- Turning body of a palletizing arm, 60 a year. Datum: swivel axis at its underside; x forward, z up.
- Below: swivel reducer, spigot 419.8, sixteen M12 on a 468 circle. A 100 mm cable tube rises on the axis.
- Shoulder axis at x = 230, z = 715: two reducers, flanges 370 seated at y = ±315, spigots 309.8, sixteen M12 on 342. Each brings 14.4 kN m.
- The links' hubs turn between them: y = ±225, radius 127. Their stop dogs, between 163 and 214 from the middle, reach radius 212. At each end of a link's swing a dog, 27° from the plumb line under the axis, meets a pad: four in all, 50 mm across and 15 high, on M8 studs at y = ±188.5.
- Upright motor: 180 square, pilot 114.3, M12 on 200, at (-89, -174, 130).
- Spring cylinder: 260 mm wide, centred on y = 125; it rocks on two 50 mm pins at x = -360, z = 715, and pulls with 30 kN.
- Rod pin, 40 mm spigot, at (-15, 375, 845).
- Hose mast: M16 pairs 90 apart, about (-127, 300, 380) and (-137, 300, 690).
- On the deck, z = 105: harness bracket on two M10 at (-20, 120) and (20, 160), four M10 grease plugs, an M6 earth screw.
- 10 mm pins find the axes' zeros: through the table at (268, 0), through the cheeks at x = 372, z = 810 (y positive) and x = 325, z = 857 (y negative).

So many neighbours at different heights and angles call for a casting. Welded from plate, the turret would be dozens of pieces to align. I use ductile iron in sand, with 3 mm of stock on the seats.

A hollow pedestal with 16 mm walls rises from a round table, 560 mm across, into two cheeks. Between them lies a saddle of 500 mm diameter and 470 mm width. The cheeks' faces stand 1 mm into it on each side, which leaves the hubs 9 mm. Behind it a second hollow tower ends in the two ears for the spring cylinder, so that its 30 kN pull runs back to the cheeks inside one piece.

The windows in the pedestal's sides run on under the saddle. Their tops lie at z = 450, which leaves its floor the full 16 mm; 10 mm higher, they would leave it only 6.

Each cheek is a ring 410 mm across. At 14.4 kN m, its sixteen screws carry 14.4 / 0.171 / 16 = 5.3 kN each. The bores are 310 mm, which gives the reducers 0.2 mm of play: both can find one line before they are tightened.

Flat pads on the rings support the casting while its table is milled.

The part in CadQuery (millimetres):

```python
"""Turret."""

import math
import cadquery as cq

stock = 3  # on the machined faces of castings
draft = 1.5
edge_break, ring_lead = (0.6, 45), (4, 20)  # depth and angle at the mouth of a bore; the long one leads an O-ring in
pitches = {6: 1, 8: 1.25, 12: 1.75, 16: 2}
tooling_d = 8  # holes by which large pieces are held for milling
shoulder_x, shoulder_h = 230, 990
rear_lever = (-245, 130)
dog_reach = 180
dog_r = 32
dog_span = (163, 214)
dog_angle = 27
stop_pad, stop_block_top, stop_block_y, stop_block_core = (50, 15, 14), 135, 158, (44, 214)  # pad: diameter, height, stud; core: diameter, depth under the axis
master_d, swivel_master_r, shoulder_master, crank_master = 10, 268, (33.75, 90), (56.25, 180)  # angles of the cheek's hole, and of the link
motor_side, motor_pilot, motor_circle = 180, 114.3, 200
reducer_flange, reducer_spigot, reducer_circle, reducer_bolts = 370, 310, 342, 16
swivel_case = 420
swivel_flange_z = (62, 90)
swivel_outer_circle = 468
centre_gear, swivel_pinion = (3, 96), (3, 34)  # module and teeth
swivel_motor_angle = 243
cable_tube_d = 100
small_pivot_spigot = 40
pivot_spigot = 25
pivot_screw = 20
lug_t = 57
base_deck = (150, 185)
table_z = base_deck[1] + swivel_flange_z[1]
turret_axis = (shoulder_x, shoulder_h - table_z)
table_d, table_flange, table_wall, table_deck, swivel_pad = 560, 37, 500, (81, 105), 130
ring_d, ring_span, ring_seat, ring_bore_depth, saddle_d = 410, (235, 345), 315, 40, 500
turret_wall, turret_corner = 16, 58
ring_flat = (130, 80)  # on which it stands while its table is milled
pedestal_views = [(65, 10), (195, 10), (345, 480), (390, 760), (65, 760)], [(-90, 10), (90, 10), (212, 170), (298, 330), (334, 480), (334, 760), (-334, 760), (-334, 480), (-298, 330), (-212, 170)]
tower_views = (
    [(-255, 10), (-85, 10), (-85, 150), (-150, 335), (-300, 780), (-420, 780), (-463, 520), (-445, 335), (-385, 165)],
    [(-44, 10), (80, 10), (215, 180), (280, 320), (292, 450), (292, 780), (-44, 780)],
)
tower_rib, tower_ribs = (20, 6), [((-385, 570), (-215, 190)), ((-335, 458), (-384, 372))]  # width and height; ends (x, z) on its near face
side_wall_views = [(-90, 30), (70, 30), (140, 250), (160, 450), (60, 735), (-300, 735), (-330, 450), (-290, 250)], [(186, 30), (222, 30), (246, 250), (289, 500), (289, 735), (259, 735), (259, 520), (212, 250)]
rear_lug_y = 375
mast_lean = 2
mast_y = 520
mast_foot, mast_clamp_zs = (-125, 335), (45, 355)  # x and z; along the mast
mast_clamp_pitch = 90
mast_pad_y = 300
mast_pad = (54, 42)
balancer_x = -360
balancer_y = 125
cradle_gap = 264
cradle_ear = 40


def pos(x, y, z=0):
    return cq.Location(cq.Vector(x, y, z))


def turned(axis, angle):
    return cq.Location(cq.Vector(0, 0, 0), cq.Vector(*axis), angle)


X, Y, Z = (1, 0, 0), (0, 1, 0), (0, 0, 1)
HERE, OVER = cq.Location(), turned(X, 180)
FAR = turned(X, -90)
NEAR = turned(X, 90)
RIGHT = turned(Y, 90)
MIDDLE = [(0, 0)]


def polar(r, angle, about=(0, 0)):
    return about[0] + r * math.cos(math.radians(angle)), about[1] + r * math.sin(math.radians(angle))


def ring(d, count, start=0):
    return [polar(d / 2, start + k * 360 / count) for k in range(count)]


def row(pitch, count):
    return [(k - (count - 1) / 2) * pitch for k in range(count)]


def grid(dx, dy, nx=2, ny=2):
    return [(x, y) for x in row(dx, nx) for y in row(dy, ny)]


def pitch_radius(gear):
    module, teeth = gear
    return module * teeth / 2


def lathe(points):
    """A body turned about z, from diameters and heights."""
    return cq.Workplane("XZ").polyline([(d / 2, z) for d, z in points]).close().revolve(360, (0, 0, 0), (0, 1, 0)).val()


def slab(w, h, r, z0, z1, at=(0, 0), frame=HERE):
    body = cq.Workplane("XY").rect(w, h).extrude(z1 - z0).edges("|Z").fillet(r)
    return body.val().moved(frame * pos(*at, z0))


def rod(d, z0, z1, at=(0, 0), frame=HERE):
    return cq.Solid.makeCylinder(d / 2, z1 - z0).moved(frame * pos(*at, z0))


def tap_drill(d, depth):
    """Diameter and full depth of the hole under a thread."""
    return round(d - pitches[d] - 0.01, 1), depth + 2 * pitches[d]


def drill_point(d):
    return d / 2 / math.tan(math.radians(59))


def holes(points, z, d, depth, frame=HERE):
    """Cutters for plain holes that go down from z."""
    return [rod(d, z - depth, z, at, frame) for at in points]


def blind_threads(points, d, depth, frame=HERE):
    """Cutters for blind holes with a thread of that depth."""
    core, deep = tap_drill(d, depth)
    cutter = lathe([(0, 0), (d, 0), (d, -depth), (core, -depth), (core, -deep), (0, -deep - drill_point(core))])
    return [cutter.moved(frame * pos(*at)) for at in points]


def tooling(points, z0, z1, frame=HERE):
    """Holes for the screws that hold a piece on the table."""
    return holes(points, z1, tooling_d, z1 - z0, frame)


def faced(frame, d):
    """The stock on a round face."""
    return rod(d, 0, stock + 1, frame=frame)


def bored(frame, d, depth, lead=edge_break):
    """The chips from a bore and its mouth."""
    deep, angle = lead
    mouth = d + 2 * (deep + 0.5) * math.tan(math.radians(angle))
    return lathe([(0, -depth), (d, -depth), (d, -deep), (mouth, 0.5), (0, 0.5)]).moved(frame)


def belt_outline(circles, less=0.0):
    """The outline of a belt round circles (x, y, r), given anticlockwise."""
    runs = []
    for (x0, y0, r0), (x1, y1, r1) in zip(circles, circles[1:] + circles[:1]):
        normal = math.degrees(math.atan2(y1 - y0, x1 - x0) - math.acos((r0 - r1) / math.dist((x0, y0), (x1, y1))))
        runs.append((normal, polar(r0 - less, normal, (x0, y0)), polar(r1 - less, normal, (x1, y1))))
    edges = []
    for (x, y, r), before, after in zip(circles, [runs[-1], *runs], runs):
        middle = before[0] + (after[0] - before[0]) % 360 / 2
        start, top, end, far = [cq.Vector(*p, 0) for p in (before[2], polar(r - less, middle, (x, y)), after[1], after[2])]
        edges += [cq.Edge.makeThreePointArc(start, top, end), cq.Edge.makeLine(end, far)]
    return cq.Wire.assembleEdges(edges)


def web(circles, z0, z1, frame=HERE):
    """A cast plate round circles, with draft from its middle plane and broken edges."""
    lean, edge, middle = (z1 - z0) / 2 * math.tan(math.radians(draft)), 4, (z0 + z1) / 2
    levels = ((z0, lean + edge), (z0 + edge, lean), (middle, 0), (z1 - edge, lean), (z1, lean + edge))
    return cq.Solid.makeLoft([belt_outline(circles, less).moved(frame * pos(0, 0, z)) for z, less in levels], True)


def two_views(views, less=0):
    """What outlines (x, z) and (y, z) have in common."""
    outlines = [
        cq.Workplane("XZ", origin=(0, 600, 0)).polyline(views[0]).close(),
        cq.Workplane("YZ", origin=(-600, 0, 0)).polyline(views[1]).close(),
    ]
    if less:
        outlines = [outline.offset2D(-less, "intersection") for outline in outlines]
    front, side = [outline.extrude(1200) for outline in outlines]
    return front.intersect(side)


def cushion(views, corner, wall=0):
    """A body from two views with every edge rounded; with a wall, the room inside it."""
    core = two_views(views, corner).solids()
    return core.shell(corner - wall).union(core)


swivel_centres = pitch_radius(centre_gear) + pitch_radius(swivel_pinion)
swivel_motor_seat = pos(*polar(swivel_centres, swivel_motor_angle), swivel_pad)
ring_seats = [pos(turret_axis[0], side * ring_seat, turret_axis[1]) * turn for side, turn in ((1, FAR * turned(Z, 180)), (-1, NEAR))]  # y up
rear_lug = pos(turret_axis[0] + rear_lever[0], rear_lug_y, turret_axis[1] + rear_lever[1]) * FAR
cradle_faces = [pos(balancer_x, balancer_y + side * (cradle_gap / 2 + cradle_ear), turret_axis[1]) * turn for side, turn in ((1, FAR), (-1, NEAR))]
mast_axis = pos(mast_foot[0], mast_y, mast_foot[1]) * turned(Y, -mast_lean)
mast_seats = [mast_axis * pos(0, mast_pad_y - mast_y, z) * FAR for z in mast_clamp_zs]
mast_post_points = grid(mast_clamp_pitch, 0, 2, 1)
mast_pads = [seat * pos(*at) for seat in mast_seats for at in mast_post_points]
stop_faces = [pos(turret_axis[0], 0, turret_axis[1]) * end * turned(Y, -dog_angle) * pos(-dog_r - stop_pad[1], 0, -dog_reach) * RIGHT for end in (HERE, turned(Z, 180))]
stop_pad_points = grid(0, sum(dog_span), 1, 2)
trunnion_d, trunnion_pin_circle, cradle_d = 50, 70, 150
harness_bracket_points, grease_points = [(-20, 120), (20, 160)], [(-70, 90), (35, -95), (-155, -66), (30, -170)]
turret_bond = pos(-72, 20, table_deck[1])

turret_cuts = [
    faced(OVER, table_d + 8),
    bored(OVER, swivel_case, 25, ring_lead),
    faced(pos(0, 0, table_deck[0]) * OVER, 160),
    bored(pos(0, 0, table_deck[0]) * OVER, cable_tube_d + 20, 12),
    slab(motor_side + 6, motor_side + 6, 10, 0, stock + 1, frame=swivel_motor_seat),
    bored(swivel_motor_seat, motor_pilot, 22),
]
for seat in ring_seats:
    rim = seat * pos(0, 0, ring_span[1] - ring_seat)
    turret_cuts += [
        faced(rim, ring_d + 4),
        bored(rim, reducer_flange + 2, ring_span[1] - ring_seat),
        faced(seat, reducer_flange + 2),
        bored(seat, reducer_spigot, ring_bore_depth + 2, ring_lead),
    ]
turret_cuts += [faced(rear_lug, 96), bored(rear_lug, small_pivot_spigot, pivot_spigot + 1)]
for face in cradle_faces:
    turret_cuts += [faced(face, 104), bored(face, trunnion_d, cradle_ear + 1)]
turret_cuts += [faced(pad, mast_pad[0] + 8) for pad in mast_pads]

turret_holes = (
    blind_threads(ring(swivel_outer_circle, 16), 12, 22, OVER)
    + blind_threads(ring(motor_circle, 4, 45), 12, 22, swivel_motor_seat)
    + [h for seat in ring_seats for h in blind_threads(ring(reducer_circle, reducer_bolts), 12, 26, seat)]
    + [h for face in stop_faces for h in blind_threads(stop_pad_points, 8, 18, face)]
    + [h for seat, angle in zip(ring_seats, (180 - shoulder_master[0], crank_master[0])) for h in holes([polar(reducer_circle / 2, angle)], 0, master_d, ring_seat - ring_span[0] + 1, seat)]
    + holes([(swivel_master_r, 0)], 0, master_d, table_flange + 4, OVER)
    + holes(MIDDLE, -pivot_spigot - 1, pivot_screw, lug_t - pivot_spigot + 2, rear_lug)
    + [h for face in cradle_faces for h in blind_threads(ring(trunnion_pin_circle, 4, 45), 8, 16, face)]
    + [h for pad in mast_pads for h in blind_threads(MIDDLE, 16, 27, pad)]
    + holes(harness_bracket_points + grease_points, table_deck[1], 10, table_deck[1] - table_deck[0])
    + blind_threads(MIDDLE, 6, 11, turret_bond)
    + tooling([(110, 290), (240, 290)], -290, 290, NEAR)
    + tooling([(-330, 330), (-370, 480)], -292, 52, NEAR)
    + tooling([(-180, 590), (-100, 550), (-30, 580), (-20, 670)], -289, -259, NEAR)
)


def table_body():
    top = table_deck[1]
    return [(0, -stock), (table_d, -stock), (table_d, table_flange - 6), (table_d - 12, table_flange), (table_wall + 8, table_flange + 4), (table_wall, table_flange + 12), (table_wall - 4, top - 18), (table_wall - 18, top - 5), (table_wall - 44, top), (0, top)]


def saddle(grown=0):
    """The room between the cheeks, in which lower arm and crank turn."""
    return rod(saddle_d + 2 * grown, -ring_span[0] - grown, ring_span[0] + grown, frame=pos(turret_axis[0], 0, turret_axis[1]) * FAR)


def stop_block():
    """A wedge between the stop faces, across the whole saddle; only its ends stay."""
    half = [(depth * math.sin(math.radians(dog_angle)) - dog_r - stop_pad[1]) / math.cos(math.radians(dog_angle)) for depth in (stop_block_top, saddle_d / 2 + 4)]
    reach = ring_span[0] + 12
    return (
        cq.Workplane("XZ", origin=(turret_axis[0], reach, turret_axis[1]))
        .polyline([(-half[0], -stop_block_top), (-half[1], -saddle_d / 2 - 4), (half[1], -saddle_d / 2 - 4), (half[0], -stop_block_top)])
        .close()
        .extrude(2 * reach)
        .cut(cq.Workplane("XY").box(2000, 2 * stop_block_y, 2000))
        .cut(rod(stop_block_core[0], -ring_span[1], ring_span[1], (turret_axis[0], turret_axis[1] - stop_block_core[1]), NEAR))
    )


def cradle(grown=0):
    """The room in which the balancer rocks."""
    return slab(cradle_gap + 2 * grown, 500 + 2 * grown, 100 + grown, -600, -150, (balancer_y, turret_axis[1] + 105), RIGHT * turned(Z, 90))


def turret_rooms():
    """The hollows of pedestal and tower, with their windows."""
    body = table_body()
    table = lathe([(max(d - 6, 0), min(z, table_deck[1] - 2)) for d, z in body[:2] + body[5:8] + body[9:]])
    front = (
        cushion(pedestal_views, turret_corner, turret_wall)
        .cut(table)
        .cut(saddle(turret_wall))
        .cut(rod(ring_d - 10, -400, 400, frame=pos(turret_axis[0], 0, turret_axis[1]) * FAR))
        .union(slab(90, 120, 30, -380, 380, (190, 390), NEAR))  # runs on under the saddle, and leaves its floor the full wall
        .union(slab(150, 130, 40, 40, 120, (0, 260), RIGHT * turned(Z, 90)))
    )
    rear = (
        cushion(tower_views, turret_corner, turret_wall)
        .cut(cradle(turret_wall))
        .intersect(cq.Workplane("XY").box(2000, 2000, turret_axis[1] - 105, centered=(True, True, False)))
        .cut(table)
        .union(slab(110, 220, 45, -300, -80, (70, 330), RIGHT * turned(Z, 90)))
    )
    return front, rear


def turret_casting():
    under, top = table_deck
    out, tower_face = ring_span[1] - ring_seat + stock, tower_views[1][0][0]
    pedestal = cushion(pedestal_views, turret_corner).cut(saddle())
    tower = cushion(tower_views, turret_corner).cut(cradle())
    cheek = lathe([(0, ring_span[0] - ring_seat - 1), (ring_d - 16, ring_span[0] - ring_seat - 1), (ring_d, ring_span[0] - ring_seat + 8), (ring_d, out - 9), (ring_d - 12, out), (0, out)])
    ring_core = lathe([(0, -100), (reducer_spigot + 8, -100), (reducer_spigot + 8, -ring_bore_depth), (reducer_spigot - 2 * stock, -ring_bore_depth), (reducer_spigot - 2 * stock, stock), (reducer_flange - 4, stock), (reducer_flange - 4, out + 5), (0, out + 5)])

    turret = cq.Workplane(obj=lathe(table_body())).union(pedestal).union(tower).union(two_views(side_wall_views))
    for seat in ring_seats:
        turret = turret.union(cheek.moved(seat))
    turret = turret.union(stop_block())
    for a, b in tower_ribs:
        turret = turret.union(web([(*a, tower_rib[0] / 2), (*b, tower_rib[0] / 2)], -tower_face - tower_rib[1], tower_rib[1] - tower_face, NEAR))
    for side in (-1, 1):
        turret = turret.union(slab(*ring_flat, 12, ring_d / 2 - 20, ring_d / 2 + 1, (0, side * sum(ring_span) / 2), pos(turret_axis[0], 0, turret_axis[1])))
    turret = turret.union(web([(*turret_axis, 150), (turret_axis[0] + rear_lever[0], turret_axis[1] + rear_lever[1], 56)], -ring_span[1] + 2, -ring_span[1] + 25, NEAR))
    turret = turret.union(rod(90, -lug_t, stock, frame=rear_lug))
    for face in cradle_faces:
        turret = turret.union(rod(cradle_d, -cradle_ear + 1, -2, frame=face)).union(rod(100, -10, stock, frame=face))
    for pad in mast_pads:
        turret = turret.union(rod(mast_pad[0], -mast_pad[1], stock, frame=pad))
    turret = turret.union(slab(motor_side, motor_side, 14, -30, stock, frame=swivel_motor_seat))
    turret = turret.union(rod(156, table_flange - swivel_pad - 10, -20, frame=swivel_motor_seat))

    for room in turret_rooms():
        turret = turret.cut(room)
    for seat in ring_seats:
        turret = turret.cut(ring_core.moved(seat))
    gear_room = [(0, -10), (swivel_case - 10, -10), (swivel_case - 10, 23), (swivel_case + 6, 23), (swivel_case + 6, 50), (swivel_case - 40, under + 2), (156, under + 2), (150, under - stock), (cable_tube_d + 4, under - stock), (cable_tube_d + 4, top + 10), (0, top + 10)]
    turret = (
        turret.cut(lathe(gear_room))
        .cut(rod(124, 38 - swivel_pad, -20, frame=swivel_motor_seat))
        .cut(rod(motor_pilot - 2 * stock, -25, 10, frame=swivel_motor_seat))
        .cut(rod(small_pivot_spigot - 2 * stock, -pivot_spigot - 2, 10, frame=rear_lug))
    )
    for face in cradle_faces:
        turret = turret.cut(rod(trunnion_d - 2 * stock, -cradle_ear - 10, 10, frame=face))
    return turret


piece = turret_casting()
for chips in turret_cuts:
    piece = piece.cut(chips)
piece = piece.cut(cq.Workplane("XY").newObject(turret_holes))

result = piece
```
